This screw closes a pull starter: it keeps a spring-loaded plate, and the reel beneath it, on a fixed steel post. Heights are from the floor of the cup in the post's end.

- Post: cup 11 mm across and 7 mm deep. Below its floor come a 6.2 mm counterbore, 2 mm deep, then M6 thread down to 12 mm.
- Plate: 8.3 mm hole, flat to about 8.5 mm radius. Its upper face must be held at 8.5 mm, however tight the screw is.
- A coil spring of 8.4 mm inside diameter surrounds the screw in the cup and lifts the plate with 24 N.
- The plate rubs under the head, in the unscrewing direction at each pull.
- Engine parts begin at 21 mm height.
- Outdoor use; 200,000 a year.

The plate's height mustn't depend on tightening, so this is a shoulder screw: 8 mm in diameter and 8.5 mm long, seated on the cup's floor. The shoulder also guides plate and spring.

Below it, a neck of 5.35 x 1.5 mm lies in the counterbore. Without it the end of the rolled thread could jam in the post before the shoulder seats. The M6 shank is 10 mm long, which engages 8 mm of thread and stays 2 mm short of its end.

At 6 N m the screw clamps with about 6 / (0.18 x 0.006) = 5.6 kN, or 250 MPa in the neck. With threadlocker, that resists the plate's rubbing.

The flange, 16 mm across, gives the plate its friction face. The 10 mm hexagon ends at 13.7 mm height, well clear of the engine. The screw is cold headed from 23MnB4, thread rolled, hardened to class 8.8 and zinc plated.

The part in FreeCAD (millimetres):

```python
"""Centre screw, head up. Its z = 0 is the underside of the flange, 8.5 mm above the cup's floor.

PLATE_Z and DRAG_Z are heights from the outside of the starter case's floor, 24 mm below the cup's floor.
"""

import math

import FreeCAD as App
import Part
from FreeCAD import Vector

CASE_T = 1
BASE_T = 2
BASE_TOP = CASE_T + BASE_T
POST_H = 28
CUP_DEPTH = 7
CUP_FLOOR = POST_H - CUP_DEPTH
THREAD_D = 6
PLATE_T = 1
PLATE_Z = 34.5
DISH_DEPTH = 2
DRAG_Z = BASE_TOP + CUP_FLOOR
DRAG_FITTED = PLATE_Z - DISH_DEPTH - PLATE_T - DRAG_Z
SCREW_S, SCREW_HEAD_H, SCREW_FLANGE_D, SCREW_FLANGE_H = 10, 5.2, 16, 1.2
SHOULDER_D, SHOULDER_L, SCREW_L, SCREW_NECK_D, SCREW_NECK_L = 8, DRAG_FITTED + PLATE_T, 10, 5.35, 1.5

ORIGIN, Z_AXIS = Vector(0, 0, 0), Vector(0, 0, 1)


def polyline(points):
    """Straight edges through (radius, z) points."""
    vectors = [Vector(r, 0, z) for r, z in points]
    return [Part.makeLine(a, b) for a, b in zip(vectors, vectors[1:])]


def quarter_arc(r, z, radius, start):
    """Quarter circle about (r, z), counterclockwise from the start angle in degrees."""
    angles = [math.radians(start + a) for a in (0, 45, 90)]
    points = [Vector(r + radius * math.cos(a), 0, z + radius * math.sin(a)) for a in angles]
    return Part.Arc(*points).toShape()


def revolve(edges):
    return Part.Face(Part.Wire(edges)).revolve(ORIGIN, Z_AXIS, 360)


neck, tip = -SHOULDER_L - SCREW_NECK_L, -SHOULDER_L - SCREW_L

head_envelope = revolve(
    polyline([(0, 0), (5.9, 0), (5.9, SCREW_HEAD_H - 0.6), (4.8, SCREW_HEAD_H), (0, SCREW_HEAD_H), (0, 0)])
)
corner_r = SCREW_S / math.cos(math.radians(30)) / 2
corners = [
    Vector(corner_r * math.cos(math.radians(60 * i)), corner_r * math.sin(math.radians(60 * i)), 0)
    for i in range(6)
]
hexagon = Part.Face(Part.makePolygon(corners + corners[:1]))
head = hexagon.extrude(Vector(0, 0, SCREW_HEAD_H)).common(head_envelope)

shoulder_r, flange_r = SHOULDER_D / 2, SCREW_FLANGE_D / 2
shank = revolve(
    polyline([
        (0, tip),
        (THREAD_D / 2 - 0.6, tip),
        (THREAD_D / 2, tip + 0.6),
        (THREAD_D / 2, neck),
        (SCREW_NECK_D / 2, neck),
        (SCREW_NECK_D / 2, -SHOULDER_L),
        (shoulder_r - 0.2, -SHOULDER_L),
    ])
    + [quarter_arc(shoulder_r - 0.2, -SHOULDER_L + 0.2, 0.2, -90)]
    + polyline([(shoulder_r, -SHOULDER_L + 0.2), (shoulder_r, 0), (flange_r - 0.2, 0)])
    + [quarter_arc(flange_r - 0.2, 0.2, 0.2, -90)]
    + polyline([(flange_r, 0.2), (flange_r, SCREW_FLANGE_H - 0.5)])
    + [quarter_arc(flange_r - 0.5, SCREW_FLANGE_H - 0.5, 0.5, 0)]
    + polyline([(flange_r - 0.5, SCREW_FLANGE_H), (0, SCREW_FLANGE_H), (0, tip)])
)

screw = head.fuse(shank).removeSplitter()

result = screw
Part.show(result)
```
